- Last gear and shaft of a hobby servo: ±90 degrees, 1.3 N m at stall. 20,000 a year; machine time must stay low.
- Heights from the lower bearing's underside.
- Bearings 6 x 10 x 2.5: the lower at 0, its inner ring on a fixed boss; the upper at 8.5, its outer ring fixed.
- Pinion: 10 teeth, module 0.5, shift +0.4, 10.75 away, teeth at 1.4 to 6.1, 158 N.
- A 14.7 mm wheel on the pinion's axis turns at 6.1 to 8.3.
- Fixed stops begin at 6.0 high and 5.1 from the axis, and take 206 N at each end of travel.
- A sensor's tongue, 3.6 x 1.7, reaches from 2.6 to 4.5 on the axis.
- Room round the teeth: 17.4 across.
- Between the upper bearing and 11.8, an O-ring 6 x 0.5 in a fixed 6.8 mm bore seals on the shaft; the hole above it is 6.3.
- Above 12.2: a horn with the 25-tooth, 5.9 mm spline and an M3 screw.

Teeth, spline and stop lug would each need cutting. Pressed from powder they come in one stroke, so this is sintered steel, then turned, milled, hardened and ground at the bearing seats.

The centre distance gives 33 teeth with a shift of -0.4, 17.1 across and 4.3 wide. The die rounds the roots by 0.25. The lower bearing's outer ring presses into a skirt 12 across, with a slot above it for the tongue. The shaft is 5.99, to slide in the upper bearing, and is ground at that size up to 11.9, so that the O-ring has a smooth track.

The neighbouring wheel comes within 3.4 of the axis, so the hub is cut back to a neck of 3.3 radius over 250 degrees. It stays full only behind, where the lug is rooted. The lug is 3.0 wide and reaches 8.0 out. Three tooth gaps beneath it never mesh and are left solid.

At the spline's root, round the M3 thread, 1.3 N m gives about 50 MPa.

The model, in FreeCAD:

```python
"""Output gear."""

import math
import FreeCAD as App
import Part
from FreeCAD import Vector

OUTPUT_BACKLASH = 0.08
MODULE, TEETH, SHIFT, ADDENDUM, WHEEL_FOOT, WHEEL_TOP = 0.5, 33, -0.4, 1, 29.7, 34.0
TOOTH_ROOT_R = 0.25  # pressed into the output wheel by its die
PRESSURE_ANGLE = 20
SPLINE_TEETH, SPLINE_D, SPLINE_ROOT_D, SPLINE_LAND, SPLINE_FOOT, SPLINE_TOP, SPLINE_CHAMFER = 25, 5.9, 5.3, 0.1, 40.3, 44.6, 0.4
HORN_THREAD_D, HORN_THREAD_L, HORN_DRILL_D, HORN_DRILL_L, DRILL_POINT, HORN_SINK = 3.0, 5.5, 2.5, 7.0, 0.45, 0.3
BEARING_BORE = 6.0
BEARING_D = 10.0
BEARING_T = 2.5
OUTER_RING_BORE = 8.9
LOWER_BEARING_Z, UPPER_BEARING_Z, SKIRT_D, RING_RELIEF, END_PLAY = 28.2, 36.7, 12.0, 0.3, 0.15
SHAFT_SEAT_D, SHAFT_SHOULDER_Z = BEARING_BORE - 0.01, UPPER_BEARING_Z - END_PLAY  # g6: the shaft slides in the upper bearing
SLOT_L, SLOT_W, SLOT_DEPTH = 4.4, 1.8, 2.0
POCKET_D = BEARING_D - 0.012
SHOULDER_D, HUB_D, HUB_TOP, NECK_ANGLE, NECK_RUNOUT_R = 6.6, 8.9, 36.3, 125, 2.5  # the hub is cut back to a neck where the wheel on the pinion's axis passes
LUG_W, LUG_R, LUG_TOP, LUG_DRAFT = 3.0, 8.0, 36.2, 6  # the stop lug: 200 N at stall press the fixed stop with 38 MPa


def polar(radius, angle, z=0):
    return Vector(radius * math.cos(angle), radius * math.sin(angle), z)


def arc(start, middle, end):
    return Part.Arc(start, middle, end).toShape()


def line(start, end):
    return Part.LineSegment(start, end).toShape()


def output_height(z):
    """The output gear's own z starts at the foot of its skirt."""
    return z - LOWER_BEARING_Z


def spline_corners(z):
    """Straight-sided serrations with a small land at crest and root."""
    step = 2 * math.pi / SPLINE_TEETH
    return [polar(d / 2, (k + half) * step + side * SPLINE_LAND / d, z)
            for k in range(SPLINE_TEETH) for half, d in ((0, SPLINE_D), (0.5, SPLINE_ROOT_D)) for side in (-1, 1)]


def output_outline():
    """The outline of an involute gear with a tooth on +x.

    The three gaps behind the stop lug never come into mesh, and are left full.
    """
    alpha, pitch_r = math.radians(PRESSURE_ANGLE), MODULE * TEETH / 2
    start_r = pitch_r * math.cos(alpha)  # the base circle, outside the root circle
    root_r = MODULE * (TEETH - 2.5 + 2 * SHIFT) / 2
    tip_r = MODULE * (TEETH + 2 * ADDENDUM + 2 * SHIFT) / 2
    thickness = MODULE * (math.pi / 2 + 2 * SHIFT * math.tan(alpha) - OUTPUT_BACKLASH)

    def half(r):
        roll = math.acos(min(start_r / r, 1))
        return thickness / (2 * pitch_r) + math.tan(alpha) - alpha - math.tan(roll) + roll

    flank, step = [start_r + (tip_r - start_r) * share for share in (0, 0.1, 0.3, 0.65, 1)], 2 * math.pi / TEETH
    # The root fillet touches the root circle and the radial foot of the flank
    fillet_r = root_r + TOOTH_ROOT_R
    fillet_angle = math.asin(TOOTH_ROOT_R / fillet_r)
    fillet_end_r = fillet_r * math.cos(fillet_angle)

    def tooth_side(tooth, side):
        """The edges from the tip down to the root circle, and the point where they end."""
        foot = tooth + side * half(start_r)
        center = polar(fillet_r, foot + side * fillet_angle)
        on_flank = polar(fillet_end_r, foot)
        on_root = polar(root_r, foot + side * fillet_angle)
        to_middle = (on_flank - center) + (on_root - center)
        to_middle.normalize()
        edges = [arc(*[polar(r, tooth + side * half(r)) for r in reversed(radii)]) for radii in (flank[2:], flank[:3])]
        edges.append(line(polar(start_r, foot), on_flank))
        edges.append(arc(on_flank, center + to_middle * TOOTH_ROOT_R, on_root))
        return edges, on_root

    first = (TEETH + 3) // 2
    last = first + TEETH - 4
    outline = []
    for k in range(first, last + 1):
        down, root_start = tooth_side(k * step, 1)
        up, root_end = tooth_side((k + 1) * step, -1)
        outline += down
        outline.append(arc(root_start, polar(root_r, (k + 0.5) * step), root_end))
        outline += reversed(up)
        crest_start = polar(tip_r, (k + 1) * step - half(tip_r))
        if k < last:
            outline.append(arc(crest_start, polar(tip_r, (k + 1) * step), polar(tip_r, (k + 1) * step + half(tip_r))))
        else:
            outline.append(arc(crest_start, polar(tip_r, math.pi), polar(tip_r, first * step + half(tip_r))))
    return Part.Face(Part.Wire(outline))


def lug_outline(inset, z):
    r = 0.4 - inset
    x_min, x_max, y = -LUG_R + 0.4, -SHOULDER_D / 2 - 0.4, LUG_W / 2 - 0.4
    centers = [Vector(x_max, y, z), Vector(x_min, y, z), Vector(x_min, -y, z), Vector(x_max, -y, z)]
    corners = [[center + polar(r, (i + share) * math.pi / 2) for share in (0, 0.5, 1)] for i, center in enumerate(centers)]
    edges = []
    for i, corner in enumerate(corners):
        edges.append(arc(*corner))
        edges.append(line(corner[2], corners[(i + 1) % 4][0]))
    return Part.Wire(edges)


def stop_lug():
    """Pressed with the gear: a bar on the wheel's face, rooted in the hub."""
    inset = (LUG_TOP - WHEEL_TOP) * math.tan(math.radians(LUG_DRAFT))
    return Part.makeLoft([lug_outline(0, output_height(WHEEL_TOP)), lug_outline(inset, output_height(LUG_TOP))], True, True)


def neck_cut():
    z, angle = output_height(WHEEL_TOP), math.radians(NECK_ANGLE)
    inner_r = SHOULDER_D / 2
    middle_r, outer_r = inner_r + NECK_RUNOUT_R, inner_r + 2 * NECK_RUNOUT_R

    def runout(side):
        return polar(middle_r, side * angle, z) + polar(NECK_RUNOUT_R, side * (angle + math.pi / 2))

    outline = Part.Wire([
        arc(polar(outer_r, -angle, z), polar(outer_r, 0, z), polar(outer_r, angle, z)),
        arc(polar(outer_r, angle, z), runout(1), polar(inner_r, angle, z)),
        arc(polar(inner_r, angle, z), polar(inner_r, 0, z), polar(inner_r, -angle, z)),
        arc(polar(inner_r, -angle, z), runout(-1), polar(outer_r, -angle, z)),
    ])
    return Part.Face(outline).extrude(Vector(0, 0, HUB_TOP - WHEEL_TOP))


def sensor_slot():
    z, r = BEARING_T + RING_RELIEF, SLOT_W / 2
    x = SLOT_L / 2 - r
    outline = Part.Wire([
        line(Vector(-x, -r, z), Vector(x, -r, z)),
        arc(Vector(x, -r, z), Vector(x + r, 0, z), Vector(x, r, z)),
        line(Vector(x, r, z), Vector(-x, r, z)),
        arc(Vector(-x, r, z), Vector(-x - r, 0, z), Vector(-x, -r, z)),
    ])
    return Part.Face(outline).extrude(Vector(0, 0, SLOT_DEPTH))


h = output_height
corners = spline_corners(h(SPLINE_FOOT))
spline = Part.Face(Part.makePolygon(corners + corners[:1])).extrude(Vector(0, 0, SPLINE_TOP - SPLINE_FOOT))
spline = spline.common(Part.makeCone(SPLINE_D / 2 - SPLINE_CHAMFER + 5, SPLINE_D / 2 - SPLINE_CHAMFER, 5, Vector(0, 0, h(SPLINE_TOP) - 5)))

# Skirt, wheel, hub, stop lug, shoulder and bearing seat
profile = [Vector(x, 0, z) for x, z in (
    (0, 0), (SKIRT_D / 2, 0), (SKIRT_D / 2, h(WHEEL_TOP)), (HUB_D / 2, h(WHEEL_TOP)), (HUB_D / 2, h(HUB_TOP)),
    (SHOULDER_D / 2, h(HUB_TOP)), (SHOULDER_D / 2, h(SHAFT_SHOULDER_Z)), (SHAFT_SEAT_D / 2, h(SHAFT_SHOULDER_Z)),
    (SHAFT_SEAT_D / 2, h(SPLINE_FOOT) - 0.2), (SPLINE_D / 2, h(SPLINE_FOOT)), (0, h(SPLINE_FOOT)))]
gear = Part.Face(Part.makePolygon(profile + profile[:1])).revolve(Vector(0, 0, 0), Vector(0, 0, 1), 360)
gear = gear.cut(neck_cut()).removeSplitter()
wheel = output_outline().extrude(Vector(0, 0, WHEEL_TOP - WHEEL_FOOT))
wheel.translate(Vector(0, 0, h(WHEEL_FOOT)))
for part in (wheel, stop_lug(), spline):
    gear = gear.fuse(part).removeSplitter()

top = h(SPLINE_TOP)
for tool in (
    # Pocket of the lower bearing and the slot for the sensor's tongue
    Part.makeCylinder(POCKET_D / 2, BEARING_T),
    Part.makeCone(POCKET_D / 2 + 0.3, POCKET_D / 2, 0.3),
    Part.makeCylinder(OUTER_RING_BORE / 2, BEARING_T + RING_RELIEF),
    sensor_slot(),
    # Thread, drill and sink for the horn's screw
    Part.makeCylinder(HORN_THREAD_D / 2, HORN_THREAD_L, Vector(0, 0, top - HORN_THREAD_L)),
    Part.makeCylinder(HORN_DRILL_D / 2, HORN_DRILL_L, Vector(0, 0, top - HORN_DRILL_L)),
    Part.makeCone(HORN_THREAD_D / 2, HORN_THREAD_D / 2 + HORN_SINK, HORN_SINK, Vector(0, 0, top - HORN_SINK)),
    Part.makeCone(0, HORN_DRILL_D / 2, DRILL_POINT, Vector(0, 0, top - HORN_DRILL_L - DRILL_POINT)),
):
    gear = gear.cut(tool)

result = gear.removeSplitter()
Part.show(result)
```
